- Cross beam of a gantry; a ball-screw carriage runs inside it. 200 a year, indoors.
- Datum: drive end, back face, centre line.
- Carriage: 135 long, travel 325; stops take 70 at the drive end, 25 at the tail. Its blocks reach ±41.5, its nut boss ±21 and down to 6 from the back. Wings at ±26 to 30 pass out in front.
- Rails: 12 wide, 495 long, at ±28, seated 9 from the back, starting 25 from the tail; M3 every 25.
- Brackets at 125 and 415: M6 at ±12.5 along, ±28 across; a 4 mm dowel at −28.
- End blocks: M5 at ±36.5, 6 from the back, and at ±38, 36 from the back; 4 mm dowels at ±28, 4.5 from the back.
- Underside: M3 for switches and cable clips, 39 from the back, at 90, 155, 220, 294, 388, 444, 485. The clips, at 155, 220 and 444, have their second screw in an M3 square nut, in a slot 6 from the back.
- Access: grease nipple at 326, 35.5 from the back, from the underside (it stands 2.5 out of the carriage's wing); block screws at ±38, 250 along, from the front.
- Load: 1,388 N upward, 100 in front of the back.

Carriage, travel and stops add up to 135 + 325 + 95 = 555 mm, which is the length. The constant section suits an extrusion in 6063. Ends and rail seats are then milled, because the rails need truer faces than the die gives.

The section is 90 × 45 mm. Its back is 4 mm thick under the nut boss, leaving 2 mm of air, and 9 mm under the rails. There the M3 rail threads and the M6 bracket threads find enough depth. Side walls of 2.5 mm pass the blocks by 1 mm, and the front lips pass the wings by 1 mm. Behind their edges the lips are relieved to ±33, so the grease nipple, which reaches 30 + 2.5 = 32.5, passes by 0.5 mm.

With the 90 mm side upright, a 4 mm back alone has 243,000 mm⁴. Over the 290 mm between brackets, 1,388 N bends it 0.04 mm. The open front is weaker in twist, and that needs a test.

A 6 mm hole reaches the grease nipple, and two 4.5 mm holes through the lips admit the key for the outer block screws.

The part in FreeCAD (millimetres):

```python
"""Beam profile, lying on its back: z = 0 is the back face, y = 0 the drive end, from which it runs toward -y, and -x is the underside.

Places along the gantry count from its middle. The brackets stand over its two bases, and the beam's carriage bears its upright.
"""

import FreeCAD as App
import Part
from FreeCAD import Vector

PITCH = {3: 0.5, 4: 0.7, 5: 0.8, 6: 1.0}
RUN_OUT = 2.5  # pitches drilled below a blind thread
LEAD_IN = 0.5
SMALL_LEAD_IN = 0.3
BASE_X = 145  # each base from the middle
BEAM_Z = 135
BEAM_END, BEAM_LEN = 270, 555
SLIDE_X = -5  # middle of the upright
BASE_W = 54
RAIL12, BLOCK12 = (12, 8, 25, 4.5), (27, 13, 3, 45.4, 20, 20)  # MGN12H
MODULE_RAIL_LEN, MODULE_RAIL_HOLES = 495, 20
BRACKET_SCREW_X = 12.5
MODULE_W, MODULE_D, MODULE_SIDE, MODULE_MOUTH = 90, 45, 42, 31
MODULE_SLOT_Z, MODULE_SLOT = 6, (3.2, 1.5, 5.8, 3.8)  # for M3 square nuts DIN 562
MODULE_LINE_Z = 35.5
KEY_HOLE_Y, KEY_HOLE_D = -250, 4.5  # through the lips, to the outer screws of the blocks
MODULE_FLOOR, MODULE_WALL, MODULE_SEAT, RAIL_X = 4, 2.5, 9, 28
MODULE_PORTS = [(-36.5, 6), (36.5, 6), (-38, 36), (38, 36)]
MODULE_DOWELS = [(-RAIL_X, 4.5), (RAIL_X, 4.5)]
BEAM_RAIL_START = 25
LONG_POST, SHORT_POST, MODULE_BUFFER_L = 55, 10, 15  # the buffers give at least 6 before metal meets
WING_X = (26, 30)
LEDGE_Z = 27
BEAM_TABLE = {"body": (-35, 100), "flag": 20}
GALLERY_Z = MODULE_LINE_Z
NIPPLE_BACK = 24
GREASE_HOLE_D, GREASE_AT_Y = 6, 25  # the nipple stands behind its hole when the carriage has moved this far along the beam (Y) from its zero
Y_RANGE = (BEAM_END - BEAM_LEN + SHORT_POST + MODULE_BUFFER_L + BEAM_TABLE["body"][1] - SLIDE_X, BEAM_END - LONG_POST - MODULE_BUFFER_L + BEAM_TABLE["body"][0] - SLIDE_X)
SWITCH_H = 8
SWITCH_NOSE = 8
TRIP = 7
TOE_CLAMP_W = 12
GAP = BASE_X - BASE_W / 2 - TOE_CLAMP_W - TRIP - MODULE_W / 2
GAP_Y = (SWITCH_H - GAP - SLIDE_X, GAP - SLIDE_X)  # Y's home switch is made over this stretch, where the upright can go down between the bases
BEAM_FLAG = (20, GAP_Y[1] - GAP_Y[0], 34)
BEAM_DISTRIBUTOR_X = -118
SADDLE_PITCH = 33
LIP_Z = MODULE_SLOT_Z + SADDLE_PITCH
BEAM_SADDLE_X = (-174, 50, 115)
UP, DOWN, LEFT, REAR, FRONT = Vector(0, 0, 1), Vector(0, 0, -1), Vector(-1, 0, 0), Vector(0, 1, 0), Vector(0, -1, 0)


def facing(way, x=0, y=0, z=0):
    """A place whose own z points that way."""
    return App.Placement(Vector(x, y, z), App.Rotation(UP, way))


def on_top(z, points, way=UP):
    return [facing(way, x, y, z) for x, y in points]


def on_end(y, points, way):
    return [facing(way, x, y, z) for x, z in points]


def on_side(x, points, way):
    return [facing(way, x, y, z) for y, z in points]


def mirrored(half):
    """A whole outline from its right half."""
    return half + [(-x, z) for x, z in reversed(half)]


def drill(body, places, d, depth):
    hole = Part.makeCylinder(d / 2, depth, Vector(0, 0, -depth))
    return body.cut([hole.transformed(place.toMatrix()) for place in places])


def tap(body, places, size, depth, through=False):
    body = drill(body, places, size, depth)
    if not through:
        body = drill(body, places, size - PITCH[size], depth + RUN_OUT * PITCH[size])
    return body


def lead_in(body, places, d, size=LEAD_IN):
    cone = Part.makeCone(d / 2 - size, d / 2 + size, 2 * size, Vector(0, 0, -2 * size))
    return body.cut([cone.transformed(place.toMatrix()) for place in places])


def seat(body, places, d, depth, chamfered=LEAD_IN):
    """A reamed or bored H7 hole with its lead-in."""
    body = drill(body, places, d, depth)
    return lead_in(body, places, d, chamfered)


def dowel_hole(body, places, d, depth, through=False):
    body = seat(body, places, d, depth, SMALL_LEAD_IN)
    if not through:
        body = drill(body, places, d - 0.2, depth + 0.7)
    return body


def t_slot(x, z, slot):
    """The corners of a T-slot in a side face at x, from below upward."""
    mouth, lip, width, depth = slot
    low = [(x, mouth / 2), (x - lip, mouth / 2), (x - lip, width / 2), (x - depth, width / 2)]
    return [(u, z - h) for u, h in low] + [(u, z + h) for u, h in reversed(low)]


def rail_holes(length, count, rail):
    """Where a rail's screws stand, from its end."""
    return [length / 2 + rail[2] * (k - (count - 1) / 2) for k in range(count)]


BEAM_SCREWS = [(x, BEAM_Z + z) for x in (-BRACKET_SCREW_X, BRACKET_SCREW_X) for z in (-RAIL_X, RAIL_X)]
BEAM_DOWEL = (0, BEAM_Z - RAIL_X)


def module_section():
    side, wall, rail = MODULE_W / 2, MODULE_W / 2 - MODULE_WALL, RAIL12[0] / 2
    outline = mirrored([(side, 0), *t_slot(side, MODULE_SLOT_Z, MODULE_SLOT),
                        (side, MODULE_LINE_Z - 0.7), (side - 0.7, MODULE_LINE_Z), (side, MODULE_LINE_Z + 0.7),
                        (side, MODULE_SIDE), (MODULE_MOUTH, MODULE_D), (MODULE_MOUTH, 41.5), (33, 40), (33, 31), (wall, 31), (wall, 11),
                        (RAIL_X + rail, 11), (RAIL_X + rail, MODULE_SEAT), (RAIL_X - rail, MODULE_SEAT), (RAIL_X - rail, MODULE_FLOOR)])
    points = [Vector(x, 0, z) for x, z in outline]
    return Part.Face(Part.makePolygon(points + points[:1]))


def is_outer_corner(edge):
    c = edge.CenterOfMass
    return abs(abs(c.x) - MODULE_W / 2) < 1e-4 and min(abs(c.z), abs(c.z - MODULE_SIDE)) < 1e-4


def module_rail_holes(length, start):
    return [(x, start - length + y) for x in (-RAIL_X, RAIL_X) for y in rail_holes(MODULE_RAIL_LEN, MODULE_RAIL_HOLES, RAIL12)]


def module_profile(length, rail_start, grease_y):
    profile = module_section().extrude(FRONT * length)
    profile = profile.makeFillet(1, [e for e in profile.Edges if is_outer_corner(e)])
    profile = drill(profile, on_end(0, MODULE_PORTS, REAR), 5 - PITCH[5], length)
    profile = tap(profile, on_top(MODULE_SEAT, module_rail_holes(length, rail_start)), 3, 5.5)
    for y, way in ((-length, FRONT), (0, REAR)):
        profile = tap(profile, on_end(y, MODULE_PORTS, way), 5, 12, through=True)
        profile = dowel_hole(profile, on_end(y, MODULE_DOWELS, way), 4, 6)
    profile = drill(profile, on_top(MODULE_D, [(k * (RAIL_X + BLOCK12[4] / 2), KEY_HOLE_Y) for k in (-1, 1)]), KEY_HOLE_D, MODULE_D - LEDGE_Z)
    return drill(profile, [facing(LEFT, -MODULE_W / 2, grease_y, GALLERY_Z)], GREASE_HOLE_D, MODULE_W / 2 - WING_X[1])


def trip_points(flag, width, travels, way=1):
    """The low limit, home and high limit switch of a flag that stands at flag and moves that way: where each one's screw is, and which way its nose points."""
    return [(flag + way * (travel + nose * (width / 2 - SWITCH_NOSE)), way * nose) for travel, nose in zip(travels, (-1, 1, 1))]


Y_LIMITS = (Y_RANGE[0] + TRIP, Y_RANGE[1] - TRIP)
BEAM_TRIPS = trip_points(SLIDE_X - BEAM_TABLE["flag"] - BEAM_END, BEAM_FLAG[1], (Y_LIMITS[0], GAP_Y[0], Y_LIMITS[1]))


def nipple_y(kind):
    return kind["body"][1] - NIPPLE_BACK


profile = module_profile(BEAM_LEN, BEAM_RAIL_START, SLIDE_X + GREASE_AT_Y - nipple_y(BEAM_TABLE) - BEAM_END)
for base in (-BASE_X, BASE_X):
    profile = tap(profile, on_top(0, [(z - BEAM_Z, base + x - BEAM_END) for x, z in BEAM_SCREWS], DOWN), 6, MODULE_SEAT, through=True)
    profile = dowel_hole(profile, on_top(0, [(BEAM_DOWEL[1] - BEAM_Z, base - BEAM_END)], DOWN), 4, MODULE_SEAT, through=True)
holes = [*[x - BEAM_END for x in (*BEAM_SADDLE_X, BEAM_DISTRIBUTOR_X)], *[y for y, _ in BEAM_TRIPS]]
profile = tap(profile, on_side(-MODULE_W / 2, [(y, LIP_Z) for y in holes], LEFT), 3, 4.1)

result = profile.removeSplitter()
Part.show(result)
```
